This piece keeps the coils off the iron at either end of a motor's stator, and holds their wire ends.

- Datum: the stack's end face and axis.
- Stack: bore 43, twelve teeth 5.6 wide. In its last 3 mm the slots are 0.85 wider all round. Six 2 mm holes on a 67 circle, in line with every second tooth.
- Slot liners, 0.25 thick, stand 1 out of the stack and mustn't creep out.
- Coils between radii 23.5 and 31.4 are wound over the piece, under tension.
- At the stack's rear end only: two 1.2 mm solder pins a tooth, their feet knurled to 1.4, on a 67 circle, 7.5° each side of the tooth's middle. A circuit board lies 7.5 above the stack.
- Housing bore 70.5 in front of the stack, at least 72 round and behind it; rotor 42 across.
- 200 V supply, at least 3 mm of creepage from wire to iron. Potted in epoxy afterwards.
- 60,000 a year, the same piece for both ends.

Twelve coil supports, skirts and pin bosses in one ring can only be moulded. Glass-filled, flame-retardant PBT insulates and stays stiff under the wire's pull.

The base is 1 thick. A skirt 0.8 thick goes 2.5 down into each widened slot, behind the liner, so the path from wire to iron is 1 + 2.5 = 3.5 mm over the liner's end. At the slots' mouths, which stay open for winding, it is only about 1.7 round the skirt's edge, and 0.9 further in, where the slots narrow, both short of the 3 asked: there the epoxy must insulate, and has to fill the mouths without voids. The walls stand over the liners' ends and keep them in.

Each tooth has a crown 2.2 high with rounded edges, so the wire turns without a sharp bend, between two walls 1.2 thick that rise to the board at 7.5. Behind them, bosses 4.6 high grip the solder pins.

Six pegs, 0.08 oversize and 2.5 long, hold the ring until winding ties it down. The rim is 70.2 across, with a flat 34.7 from the axis: the gate's stub has 0.55 of room there before the housing.

CAD program (CadQuery, mm):

```python
"""End insulator. One ring covers each end of the stack. A skirt goes down into every slot, behind the liner, and the walls keep the liners in."""

from math import cos, radians, sin, tan
import cadquery as cq

draft = 1
slots = 12
slot_angle = 360 / slots
tooth_wide, slot_top, slot_bottom, slot_mouth, slot_radius = 5.6, 23, 32.6, 3, 0.75
peg_count, peg_circle, peg_d, peg_long, peg_grip = 6, 67, 2, 2.5, 0.08  # the pegs hold the end insulators until the coils are wound
skirt_thick = 0.8
skirt_long = 2.5
coil_from = 23.5
coil_to = 31.4
former_base, former_crown, former_high, former_wall, former_d = 1, 2.2, 7.5, 1.2, 70.2
former_flat = 34.7  # the gate's stub stands on it, clear of the housing
pin_circle = 67
pin_angle = 7.5
pin_d = 1.2
pin_foot = 1.3
pin_boss_d = 2.8
pin_boss_high = 4.6
pin_grip = 0.012
potting_bore = 43.4


def slope(high, degrees):
    return high * tan(radians(degrees))


def polar(radius, degrees):
    return radius * cos(radians(degrees)), radius * sin(radians(degrees))


def around(part, start=0):
    return (
        cq.Workplane()
        .polarArray(0, start, 360, slots)
        .eachpoint(lambda loc: part.val().moved(loc))
    )


def slot(high, inset=0):
    """One slot, along +X, between parallel-sided teeth."""
    half = lambda s: slope(s, slot_angle / 2) - (tooth_wide / 2 + inset) / cos(radians(slot_angle / 2))
    top, bottom = slot_top + inset, slot_bottom - inset
    return (
        cq.Workplane(origin=(0, 0, -skirt_long))
        .polyline([(top, -half(top)), (bottom, -half(bottom)), (bottom, half(bottom)), (top, half(top))])
        .close()
        .extrude(high)
        .edges("|Z")
        .fillet(slot_radius - inset)
    )


pegs = [polar(peg_circle / 2, k * 360 / peg_count) for k in range(peg_count)]
pin_places = [polar(pin_circle / 2, way * pin_angle) for way in (1, -1)]


def tooth_former():
    """What stands on the insulator at one tooth: the coil lies over its crown, between its two walls."""
    outer_wall = coil_to + 0.05 + former_wall / 2
    crown = (
        cq.Workplane(origin=(coil_from - 0.5, 0, former_base))
        .box(coil_to - coil_from + 1, tooth_wide, former_crown - former_base, centered=(False, True, False))
        .edges("|X and >Z")
        .fillet(0.9)
    )
    walls = (
        cq.Workplane(origin=(0, 0, former_base))
        .moveTo(coil_from - 0.05 - former_wall / 2, 0)
        .rect(former_wall, 9.6)
        .moveTo(outer_wall, 0)
        .rect(former_wall, 5)
        .extrude(former_high - former_base, taper=draft)
    )
    boss_outline = (
        cq.Sketch()
        .push([(outer_wall, 0)])
        .rect(former_wall, 14)
        .reset()
        .push(pin_places)
        .circle(pin_boss_d / 2)
        .reset()
        .clean()
    )
    bosses = (
        cq.Workplane(origin=(0, 0, former_base))
        .placeSketch(boss_outline)
        .extrude(pin_boss_high - former_base, taper=draft)
    )
    pin_holes = (
        cq.Workplane(origin=(0, 0, pin_foot))
        .pushPoints(pin_places)
        .circle((pin_d - pin_grip) / 2)
        .extrude(pin_boss_high)
    )
    return crown.union(walls).union(bosses).cut(pin_holes)


opening = slot(skirt_long + former_base).union(
    cq.Workplane(origin=(slot_top - 1, 0, -skirt_long))
    .box(4, slot_mouth, skirt_long + former_base, centered=(True, True, False))
)
skirt = slot(skirt_long, -skirt_thick).cut(opening)

studs = (
    cq.Workplane()
    .pushPoints(pegs)
    .circle((peg_d + peg_grip) / 2)
    .extrude(-peg_long)
    .faces("<Z")
    .edges()
    .chamfer(0.3)
)

ring = (
    cq.Workplane()
    .circle(former_d / 2)
    .circle(potting_bore / 2)
    .extrude(former_base)
    .cut(
        cq.Workplane(origin=(former_flat, 0, 0))
        .box(1, former_d, former_base, centered=(False, True, False))
    )
    .cut(around(opening, slot_angle / 2))
    .union(around(skirt, slot_angle / 2))
    .union(around(tooth_former()))
    .union(studs)
)

result = ring
```
